In a grain spreader a small servo turns a toothed shutter, and this gear links them. Heights are from the floor beneath, on the servo's axis.
- Shutter: toothed arc of module 2, 20 degree pressure angle, 67 mm pitch radius, axis 89 mm away, teeth from height 0 to 8. It is acetal and turns by 60 degrees.
- Servo: it hangs above with its shaft pointing down. The shaft has the standard 25-tooth spline of 5.9 mm, ends at height 5.2 and has an M3 thread in its end. The servo's case begins at height 9.
- The gear must not rub on the floor or the case.
- Peak torque is 2.5 N m, reversing.
- Some dust, no lubricant.
- 3,000 a year.

The centre distance leaves 22 mm of pitch radius, so the gear has 22 teeth. It is 8 mm tall and starts 0.7 mm above the floor, which leaves 0.3 mm under the servo's case.

Peak torque gives 2.5 / 0.022 = 114 N on a tooth. Over 7.3 mm of shared width that is about 24 MPa at the root, which acetal stands, and it runs without grease.

A solid disc would sink and distort as it cools. I hollow it from above to a 3 mm web, with a 2.5 mm rim under the teeth and a 12 mm hub. The hub grips 3.5 mm of spline. An M3 button screw from below holds it, with its head sunk in a 2.5 mm recess, since there is no room for it under the gear. Both hollows open along the axis, so a plain two-plate mould does.

The part in build123d (millimetres):

```python
"""Pinion, on the servo's axis. Height 0 is the gear's underside, 0.7 mm above the floor."""

import math
from build123d import *

DRAFT = 0.6
WALL = 3
GEAR_MODULE = 2
PINION_TEETH = 22
GEAR_WIDTH = 8
SPLINE_D, SPLINE_DEPTH, SPLINE_TEETH = 5.9, 0.35, 25  # the standard 25T servo spline
ADD = Mode.ADD
CUT = Mode.SUBTRACT
ASIDE = Mode.PRIVATE
XY = Plane.XY
BOTH = (1, -1)


def tan(angle):
    return math.tan(math.radians(angle))


def polar(radius, angle, centre=(0, 0)):
    return (centre[0] + radius * math.cos(math.radians(angle)), centre[1] + radius * math.sin(math.radians(angle)))


def anticlockwise(points):
    area = sum(a[0] * b[1] - a[1] * b[0] for a, b in zip(points, points[1:] + points[:1]))
    return points if area > 0 else points[::-1]


def sketch(plane, points, radius=0):
    with BuildSketch(plane) as outline:
        Polygon(*anticlockwise(points), align=None)
        if radius:
            fillet(outline.vertices(), radius)
    return outline.sketch


def pad(plane, points, start, end, draft=DRAFT, radius=0, mode=ADD):
    """An outline extruded from start to end above the plane, narrowing by the draft."""
    base = Plane(plane.offset(start).origin, z_dir=plane.z_dir * (end - start))
    block = extrude(sketch(plane.offset(start), points, radius), abs(end - start), dir=base.z_dir, mode=ASIDE).solid()
    if draft:
        block = block.draft([face for face in block.faces() if abs(face.normal_at().dot(base.z_dir)) < 0.5], base, draft)
    return block if mode == ASIDE else add(block, mode=mode)


def pocket(plane, points, mouth, floor, draft=DRAFT, radius=0):
    return pad(plane, points, mouth, floor, draft, radius, CUT)


def turned(plane, profile, at=(0, 0), mode=ADD, start=0, arc=360):
    """A (radius, height) profile revolved about the plane's normal."""
    centre = plane.from_local_coords((*at, 0))
    spoke = plane.x_dir.rotate(Axis((0, 0, 0), plane.z_dir), start)
    section = sketch(Plane(centre, spoke, spoke.cross(plane.z_dir)), profile)
    return revolve(section, Axis(centre, plane.z_dir), arc, mode=mode)


def post(plane, spots, diameter, start, end, draft=DRAFT, mode=ADD):
    """Round bosses, narrowing from start to end by the draft."""
    profile = [(0, start), (diameter / 2, start), (diameter / 2 - abs(end - start) * tan(draft), end), (0, end)]
    bosses = [turned(plane, profile, spot, ASIDE) for spot in spots]
    return bosses if mode == ASIDE else add(bosses, mode=mode)


def hole(plane, spots, diameter, mouth, floor, draft=0):
    return post(plane, spots, diameter, mouth, floor, draft, CUT)


def gear_teeth(teeth, numbers, first, z):
    """Involute teeth of 20 degrees, with backlash; tooth 0 points along the angle first."""
    pitch = GEAR_MODULE * teeth / 2
    base, root = pitch * math.cos(math.radians(20)), pitch - 1.25 * GEAR_MODULE

    def unrolled(radius):
        pressure = math.acos(min(base / radius, 1))
        return math.degrees(math.tan(pressure) - pressure)

    half = 90 / teeth - math.degrees(0.08 / pitch) + unrolled(pitch)
    flanks = [[polar(r, side * (half - unrolled(r))) for r in (max(base, root), pitch, pitch + GEAR_MODULE)] for side in BOTH]
    with BuildSketch() as tooth:
        with BuildLine():
            for flank in flanks:
                ThreePointArc(*flank)
            Line(flanks[0][2], flanks[1][2])
            Polyline(flanks[0][0], polar(root - 1, half), polar(root - 1, -half), flanks[1][0])
        make_face()
    return [Location((0, 0, z), first + 360 * k / teeth) * tooth.sketch for k in numbers]


def servo_spline(diameter):
    return [polar(diameter / 2 - SPLINE_DEPTH * (k % 2), 180 * k / SPLINE_TEETH) for k in range(2 * SPLINE_TEETH)]


with BuildPart() as pinion:
    post(XY, [(0, 0)], GEAR_MODULE * (PINION_TEETH - 2.5), 0, GEAR_WIDTH, 0)
    extrude([tooth.face() for tooth in gear_teeth(PINION_TEETH, range(PINION_TEETH), 180 / PINION_TEETH, 0)], GEAR_WIDTH, dir=(0, 0, 1))
    turned(XY, [(6.1, WALL), (16.9, WALL), (17, GEAR_WIDTH), (6, GEAR_WIDTH)], mode=CUT)
    pocket(XY, servo_spline(SPLINE_D), GEAR_WIDTH, 4.5, 0)
    hole(XY, [(0, 0)], 3.2, 4.5, 2.5)
    hole(XY, [(0, 0)], 6.6, 0, 2.5)

result = pinion.part
```
